The padded vest of a walking robot opens down the front, where its two halves leave a 2 mm gap. Three belts, 38 mm wide and 2 mm thick, cross the gap with their middles 21, 69 and 115 mm above the vest's lower edge. From the wearer's right each belt ends 14 mm short of the gap's middle; from the left its partner lifts off the vest 28 mm before the middle and is drawn over it, with 2 mm of hook-and-loop or buckle between the two. Design what covers the gap under the belts, so that it neither pinches clothing nor lets the upper belts sag, and so that the vest still opens. Two a year.

A strip over the gap is enough, if it is sewn to one half only; the other half slides out from under it when the vest opens.

Its width follows from the belts. The right-hand ones end 14 mm from the middle, so a strip 25 mm wide reaches 12.5 mm and lies beside them, not under them. Made of the same 2 mm fabric, it comes level with them. The upper belts run 4 mm off the vest, on belt and fastener, so 2 mm stay free between them and the strip. Drawn tight they span this, and a slack one sinks no further than the strip.

The top belt's upper edge is 134 mm above the vest's lower edge. The strip starts at that lower edge and is 140 mm long, so all three belts cross it. The corners are rounded to 3 mm. It is cut from the roll with sealed edges, so it needs no hem, which would double the thickness.

The part in CadQuery (millimetres):

```python
"""Chest placket. x runs up from the vest's lower edge, y = 0 is the gap's middle, and z = 0 lies on the vest's outer face."""

import cadquery as cq

CHEST = (155, -110, 100, 1135, 1320)
WEBBING = (38, 2)
CHEST_STRAPS = (1156, 1204, 1250)

width, thick, corner = 25, WEBBING[1], 3
long = CHEST_STRAPS[-1] + 25 - CHEST[3]

result = (
    cq.Workplane("XY")
    .box(long, width, thick, centered=(False, True, False))
    .edges("|Z")
    .fillet(corner)
)
```
